This is the upper of two plates that hold a camera drone's folding arms. Datum: frame centre, nose toward −y, mm; ± means mirrored.
- Posts with 4.45 mm spigots, 1.8 long: pivots (±59.65, −81.21), (±18.38, 51.76); stops (±82.21, −115.70), (±59.31, 46.87); leg posts (±71.36, −121.95), (±60.09, −117.84).
- M3 screws: clip posts (±83.34, −13.21), (±17.38, 111.76); circuit board (±46, −53.5), (±33, 1.5).
- Canopy brackets, M3 from below: (±88.75, −72.52), (±90.12, −80.40), (±4, 48.59).
- Glued on top: two radios, 26 × 46, at (±78, −45); arming switch, 18 × 14, at (0, 86).
- Arm roots swing 0.8 mm below the underside.
- Leads rise at y = 28, x = ±45 to ±70, at y = −76, x = ±11 to ±36, and at (0, −74). The main leads' grommet needs 22 × 12 at (0, 36).
- A gimbal arm swings through the plate's level ahead of y = −115, within 30 mm of the centreline; from y = −131 this widens to 65 mm at y = −146.
- Each pivot pushes with 350 N in the plate's plane.
- 200 a year.

The pivots decide the plate. 350 N on a 4.45 mm spigot, with 1.5 mm bearing after its chamfer, is about 52 MPa. Sheet of 2 mm 7075-T6 carries that easily and is just thicker than the spigot is long, so a screw head clamps the plate and not the post's end.

Laser cutting gives the outline without a tool. The twelve spigot holes are 4.5 mm and reamed in a jig, because their fit sets where the arms point. Screw holes are 3.4 mm.

The bracket holes are 3 mm, for studs pressed in flush: a screw head below would foul the arm roots. The studs must be the hardened kind sold for stainless sheet: 7075-T6, at about 87 HRB, is too hard for plain steel ones, which suit 80 at most.

Large windows let the leads rise where they leave the parts below, and take out weight between the loaded holes. The main leads have their own 22 × 12 mm slot. A notch in the front edge, back to y = −113, leaves the gimbal's arm free. Outer corners have 3 mm radii, inward ones 5 mm.

CAD program (CadQuery, mm):

```python
"""Upper plate."""

import math
import cadquery as cq

SHEET = 2
FRAME_T = SHEET
M3_CLEAR, HOLLOW_CORNER = 3.4, 5
ARM_Z = 145
ARMS = {"front": dict(x=370, y=-208, heading=-20, fold=90, rest=72), "rear": dict(x=315, y=208, heading=30, fold=60, rest=60)}
TUBE_D = 16
DECK_GAP = 26
LOWER_Z = ARM_Z - DECK_GAP / 2 - FRAME_T
UPPER_Z = ARM_Z + DECK_GAP / 2
DECK_Z = UPPER_Z + FRAME_T
POST_D = 7
SPIGOT_D = 4.5
PIVOT_IN, ROOT_SPAN, STOP_AT, STOP_GAP = 335, 13, 33, 0.2
CLIP_T = 0.8
CLIP_BASE = 10.2
CLIP_POST = (10, DECK_GAP, 6)
UPPER_OUTLINE = [(34, -113), (38, -131), (77, -146), (95, -128), (109, -88), (97, 0), (76, 78), (72, 112), (58, 121)]  # notch for the roll arm
LEGS = {"front": dict(x=77, y=-124, heading=-20), "rear": dict(x=53, y=228, heading=97)}
SOCKET_SCREWS = (-6, -18)
CANOPY_RIM, CANOPY_TOP, CANOPY_WALL = 165, 211, 1.6
SHOULDER = (74.5, -99)
TAIL_OUT = (55.5, 10)
SIDE_LEAN = 41
TAIL_Y = 70
CANOPY_SCREW_ALONG = 91
CANOPY_SCREW_Z = 175
BRACKET_BOLT = (23.5, 4)
BRACKET_STUD = (3, 10)  # self-clinching, and flush where the root blocks swing under it
BRACKET_INSET = CANOPY_WALL + 0.1  # the formed shell drops over its brackets with a little play
BOARD_POSTS = [(46, -53.5), (33, 1.5)]
MAIN_RISER = (4.5, 36)
MAIN_HOLE = (22, 12)
MAIN_SLOT = (MAIN_HOLE[1], (MAIN_HOLE[0] - MAIN_HOLE[1]) / 2, 0, [(0, MAIN_RISER[1])])


def both_sides(points):
    return [(side * x, y) for side in (1, -1) for x, y in points]


def whole(half):
    """A symmetric outline from its +x half."""
    return list(half) + [(-x, y) for x, y in reversed(half)]


def rounded(points, radius, thickness, hollow=None):
    """A polygon with round corners; those that point inward take the radius hollow."""
    turns = [(b[0] - a[0]) * (c[1] - b[1]) - (b[1] - a[1]) * (c[0] - b[0]) for a, b, c in zip(points[-1:] + points, points, points[1:] + points[:1])]
    sense = turns[points.index(max(points))]
    corners = {}
    for corner, turn in zip(points, turns):
        corners.setdefault(hollow if hollow and turn * sense < 0 else radius, []).append(corner)
    body = cq.Workplane("XY").polyline(points).close().extrude(thickness)
    for r, places in corners.items():
        body = body.edges("|Z").filter(lambda e: any(math.dist(e.Center().toTuple()[:2], p) < 0.01 for p in places)).fillet(r)
    return body


def oblong(x, y, width, length):
    return [(x + i * width / 2, y + j * length / 2) for i, j in ((-1, -1), (1, -1), (1, 1), (-1, 1))]


def flat_plate(outline, corner, holes, windows=(), thickness=SHEET, window_corner=2, slots=(), hollow=HOLLOW_CORNER):
    """A plate on z = 0. holes: {diameter: places}; slots: width, play each way, angle, places."""
    plate = rounded(outline, corner, thickness, hollow)
    for window in windows:
        plate = plate.cut(rounded(window, window_corner, thickness))
    for diameter, centres in holes.items():
        plate = plate.cut(cq.Workplane("XY").pushPoints(centres).circle(diameter / 2).extrude(thickness))
    for width, play, angle, centres in slots:
        plate = plate.cut(cq.Workplane("XY").pushPoints(centres).slot2D(2 * play + width, width, angle).extrude(thickness))
    return plate


def mirrored(windows):
    return [[(side * x, y) for x, y in window] for side in (1, -1) for window in windows]


def placed(x=0.0, y=0.0, z=0.0, turn=0.0):
    return cq.Location((x, y, z), (0, 0, 1), turn)


def heading_frame(x, y, z, heading, side):
    return placed(side * x, y, z, heading if side > 0 else 180 - heading)


def arm_frame(end, side=1):
    """On the rotor axis, x outward along the tube. The arm folds toward y * side."""
    return heading_frame(ARMS[end]["x"], ARMS[end]["y"], ARM_Z, ARMS[end]["heading"], side)


def pivot_frame(end, side=1):
    """Half-way up an arm's pivot, x outward along the open arm."""
    return arm_frame(end, side) * placed(-PIVOT_IN, side * ROOT_SPAN)


def clip_frame(end, side=1):
    """On the folded tube's axis at its clip, whose back lies toward y."""
    return pivot_frame(end, side) * placed(turn=side * ARMS[end]["fold"]) * placed(ARMS[end]["rest"], -side * ROOT_SPAN, turn=90 - 90 * side)


def leg_frame(end, side=1):
    return heading_frame(LEGS[end]["x"], LEGS[end]["y"], LOWER_Z, LEGS[end]["heading"], side)


def point(frame, x=0.0, y=0.0, z=0.0):
    return (frame * placed(x, y, z)).toTuple()[0]


def arm_posts(end):
    """Pivot and open stop of the +x arm."""
    return [point(pivot_frame(end))[:2], point(pivot_frame(end), STOP_AT, -ROOT_SPAN - (TUBE_D + POST_D) / 2 - STOP_GAP)[:2]]


def leg_screws(end):
    return both_sides([point(leg_frame(end), u)[:2] for u in SOCKET_SCREWS])


def facet(a, b, z, lean):
    """The plane through the level edge a to b whose outside lies to the right of it; x runs along the edge, y up the slope."""
    along = cq.Vector(b[0] - a[0], b[1] - a[1], 0).normalized()
    out = cq.Vector(along.y, -along.x, 0) * math.cos(math.radians(lean)) + cq.Vector(0, 0, math.sin(math.radians(lean)))
    return cq.Plane(origin=(*a, z), xDir=along, normal=out)


def facet_pair(a, b, z, lean):
    return [facet(a, b, z, lean), facet((-b[0], b[1]), (-a[0], a[1]), z, lean)]


def side_facet(side):
    """The canopy's long facet, from its rear top corner."""
    plane = facet_pair(SHOULDER, TAIL_OUT, CANOPY_TOP, SIDE_LEAN)[side < 0]
    return cq.Plane(origin=(side * TAIL_OUT[0], TAIL_OUT[1], CANOPY_TOP), xDir=plane.xDir, normal=plane.zDir)


def tail_facet():
    return facet((0, TAIL_Y), (-1, TAIL_Y), CANOPY_RIM, SIDE_LEAN)


def canopy_screws():
    """A frame on the canopy's outside at each of its screws."""
    slope = 1 / math.cos(math.radians(SIDE_LEAN))
    return [*(cq.Location(side_facet(side)) * placed(-side * CANOPY_SCREW_ALONG, (CANOPY_SCREW_Z - CANOPY_TOP) * slope) for side in (1, -1)),
            cq.Location(tail_facet()) * placed(0, (CANOPY_SCREW_Z - CANOPY_RIM) * slope)]


BRACKET_RISE = (CANOPY_SCREW_Z - DECK_Z - BRACKET_INSET * math.sin(math.radians(SIDE_LEAN))) / math.cos(math.radians(SIDE_LEAN))


def bracket_frames():
    """On the upper plate at each bracket's heel, y inward."""
    return [screw * cq.Location((0, -BRACKET_RISE, -BRACKET_INSET), (1, 0, 0), SIDE_LEAN - 90) for screw in canopy_screws()]


def bracket_bolts(frame):
    return [frame * placed(k * BRACKET_BOLT[1], BRACKET_BOLT[0]) for k in (-1, 1)]


ARM_POSTS = both_sides(arm_posts("front") + arm_posts("rear"))
POSTS = ARM_POSTS + leg_screws("front")
CLIP_SCREWS = both_sides([point(clip_frame(end), 0, CLIP_BASE + CLIP_T + CLIP_POST[2] / 2)[:2] for end in ARMS])

windows = [oblong(0, -85.5, 78, 35), oblong(0, -28, 72, 44),
           *mirrored([oblong(58, 27, 32, 14), [(42, -44), (62, -44), (62, -16), (74, -16), (84, 2), (82, 13), (42, 13)], [(15, 63), (44, 56), (64, 60), (62, 103), (15, 103)]])]
studs = [point(bolt)[:2] for frame in bracket_frames() for bolt in bracket_bolts(frame)]
holes = {M3_CLEAR: CLIP_SCREWS + both_sides(BOARD_POSTS), SPIGOT_D: POSTS, BRACKET_STUD[0]: studs}

result = flat_plate(whole(UPPER_OUTLINE), 3, holes, windows, FRAME_T, slots=[MAIN_SLOT])
```
